Stiffener for the floor of a light cargo box that hangs under a drone. The floor is 0.8 mm polypropylene sheet, 348 mm wide between the side walls, with 2 mm bend radii at both.

- Three lie across the floor, 130 mm apart, and the parcels stand on them.
- A parcel of 4 kg rests on at least two. In a hard landing that is 120 N on each, perhaps at mid-span.
- Parcels slide in lengthwise over a door sill that stands 14 mm above the floor. They must not catch on the sill or on the stiffeners.
- Every gram comes off the payload.
- Wet parcels and washing down.
- 300 are needed a year.

A thin floor needs depth rather than thickness. I fold a strip of 1.2 mm PP into a hat section 20 mm high and 12 mm wide on top, with sides that slope at 45° and a 9 mm foot on each side. PP welds to the floor, and the two then form a closed beam that is much stiffer than either sheet.

With the floor the section modulus is about 580 mm³. For 120 N at the middle of a 344 mm span, the moment is 120 x 344 / 4 = 10,300 N mm, which gives 18 MPa. PP yields at about 30 MPa.

The 20 mm height puts the unloaded ribs 6 mm above the sill, so that a heavy parcel also clears it on its way out, as shown below. The sloping sides lead a parcel's edge up from the sill on its way in, and from one rib to the next. The upper edges are rounded to 2.4 mm, which helps a parcel ride over them. The length of 344 mm keeps the ends about 2 mm from the walls, clear of the bends. The strip is laser cut and folded hot, so no mould is needed.

A parcel of 4 kg on two ribs puts 20 N on each. With the floor the second moment of area is about 8,200 mm⁴, and PP has a modulus of about 1,300 MPa. At mid-span the rib sags 20 x 344³ / (48 x 1,300 x 8,200) = 1.6 mm, so the parcel lies 4.4 mm above the top of the sill. While it slides, its whole weight can come on one rib, which then sags 3.2 mm and still holds it 2.8 mm above the sill.

An upright hat, 24 mm wide and 15 mm high, would sag 2.9 mm under 20 N. The parcel would then lie 1.9 mm below the top of the sill and catch on its way out. It could also catch on the next rib, which would stand unloaded 2.9 mm higher, more than its 2.4 mm rounding. The sloping ribs weigh about 31 g each. That is 18 g more for the three than upright ones, which comes off the payload, and they take 5 mm more of the box's height.

The model, in CadQuery:

```python
"""Floor rib. A hat section across the box; welded to the floor, it closes into a beam that the cargo stands on."""

import cadquery as cq

RIB_L = 344
RIB_W = 12  # across the top; the sides slope at 45 degrees, to lead parcels up
RIB_H = 20  # under a heavy parcel it still stands above the door's sill
RIB_FOOT = 9
RIB_T = 1.2
RIB_BEND = 1.2

x = RIB_W / 2
low = x + RIB_H - RIB_T  # where a side meets its foot
inset = RIB_T * (2**0.5 - 1)  # keeps the sloping sides as thick as the rest
# (x, z) or (x, z, corner radius)
upper = [(low + RIB_FOOT, RIB_T), (low, RIB_T, RIB_BEND), (x, RIB_H, RIB_BEND + RIB_T)]
under = [(low + RIB_FOOT, 0), (low - inset, 0, RIB_BEND + RIB_T), (x - inset, RIB_H - RIB_T, RIB_BEND)]
flip = lambda points: [(-p[0], *p[1:]) for p in points[::-1]]
points = upper + flip(upper) + flip(under)[::-1] + under[::-1]

rib = cq.Workplane("XZ").polyline([p[:2] for p in points]).close().extrude(RIB_L / 2, both=True)
for p in points:
    if len(p) > 2:
        rib = rib.edges(cq.selectors.NearestToPointSelector((p[0], 0, p[1]))).fillet(p[2])

result = rib
```
